A depth camera rides on a robot's wrist and watches the space before the palm. Datum: the hand's axis, z up toward the wrist; z = 0 is the top of the hand's flange.

- The bracket is clamped between that flange, 38 mm across there, and the wrist's feet, which reach 15.5 mm from the axis. A 20 mm spigot and four M3 screws on a 29 mm circle, at 45°, pass through it.
- Camera: 42 × 42 × 23 mm, 60 g, with two M3 threads 20 mm apart across its back.
- The middle of its back lies 51.4 mm from the axis on the palm side, at z = 10.9. It looks down the hand, tilted 23° away from it.
- A knock of 50 N on the camera may not bend the bracket for good.
- Clamped thickness: 2 mm, for which the screws and spigot are made.
- Need: 200 a year.

Two flat faces at 23° to each other call for one strip of sheet with one bend. The clamp fixes 2 mm; the width of 30 mm is chosen to surround the 20.3 mm spigot hole and the four screws.

The knock decides the strength. It is worst at the camera's far edge, 80 mm from the axis and so 64 mm from the edge of the wrist's feet: 50 N gives 3.2 N·m. A 30 × 2 section has a modulus of 20 mm³: 160 MPa, under the 190 MPa or so at which 5052-H32 typically yields. This alloy also takes the bend, whose inside radius equals the thickness, without cracking.

The bend starts 25 mm from the axis, outside the clamp. The arm beyond it is 38 mm long, with the camera's two 3.4 mm holes 27 mm along it and 5 mm radii at its free corners. All holes are laser cut in the flat, then the strip is bent and black anodised.

CAD program (OpenSCAD, mm):

```openscad
// Camera bracket.

$fn = 96;

CLEAR_3 = 3.4;  // ISO 273 medium
BRACKET_T = 2;
BRACKET_W = 30;
BRACKET_BEND_X = -25;
BRACKET_END = 16;
BRACKET_ARM = 38;
BRACKET_CORNER = 5;
CAMERA_TILT = 23;
CAMERA_AT = 27;
CAMERA_HOLES = 20;
TOOL_PILOT = 20;
TOOL_PCD = 29;
CENTRE = [[0, 0]];

BEND_STEPS = 12;
eps = 0.01;

function circle_of(pcd, count, start = 0) =
    [for (k = [0 : count - 1]) let (a = start + 360 * k / count) pcd / 2 * [cos(a), sin(a)]];

// A point of the bend in side view, at radius r and angle a from its start.
function bend_point(r, a) = [BRACKET_BEND_X - r * sin(a), 2 * BRACKET_T - r * cos(a)];

// The arm's end in side view, at radius r from the bend's axis.
function arm_end(r) =
    bend_point(r, CAMERA_TILT) + BRACKET_ARM * [-cos(CAMERA_TILT), sin(CAMERA_TILT)];

TOOL_HOLES = circle_of(TOOL_PCD, 4, 45);
CAMERA_SCREWS = [for (y = [-1, 1]) [-CAMERA_AT, y * CAMERA_HOLES / 2]];

module bore(d, z0, z1, at = CENTRE) {
    for (p = at)
        translate([p[0], p[1], z0 - eps])
            cylinder(d = d, h = z1 - z0 + 2 * eps);
}

module on_arm() {
    translate([BRACKET_BEND_X, 0, 2 * BRACKET_T])
        rotate([0, CAMERA_TILT, 0])
            translate([0, 0, -2 * BRACKET_T])
                children();
}

module bent_strip() {
    t = BRACKET_T;
    rotate([90, 0, 0])
        linear_extrude(BRACKET_W, center = true)
            polygon(concat(
                [[BRACKET_END, 0], [BRACKET_END, t]],
                [for (k = [0 : BEND_STEPS]) bend_point(t, CAMERA_TILT * k / BEND_STEPS)],
                [arm_end(t), arm_end(2 * t)],
                [for (k = [BEND_STEPS : -1 : 0]) bend_point(2 * t, CAMERA_TILT * k / BEND_STEPS)]
            ));
}

// The waste outside the rounded corners of the arm's end.
module arm_corners() {
    r = BRACKET_CORNER;
    for (side = [0, 1])
        mirror([0, side, 0])
            translate([-BRACKET_ARM + r, BRACKET_W / 2 - r, -eps])
                linear_extrude(BRACKET_T + 2 * eps)
                    difference() {
                        translate([-r - eps, 0])
                            square(r + eps);
                        circle(r);
                    }
}

module camera_bracket() {
    t = BRACKET_T;
    difference() {
        bent_strip();
        on_arm() arm_corners();
        bore(TOOL_PILOT + 0.3, 0, t);
        bore(CLEAR_3, 0, t, TOOL_HOLES);
        on_arm() bore(CLEAR_3, 0, t, CAMERA_SCREWS);
    }
}

camera_bracket();
```
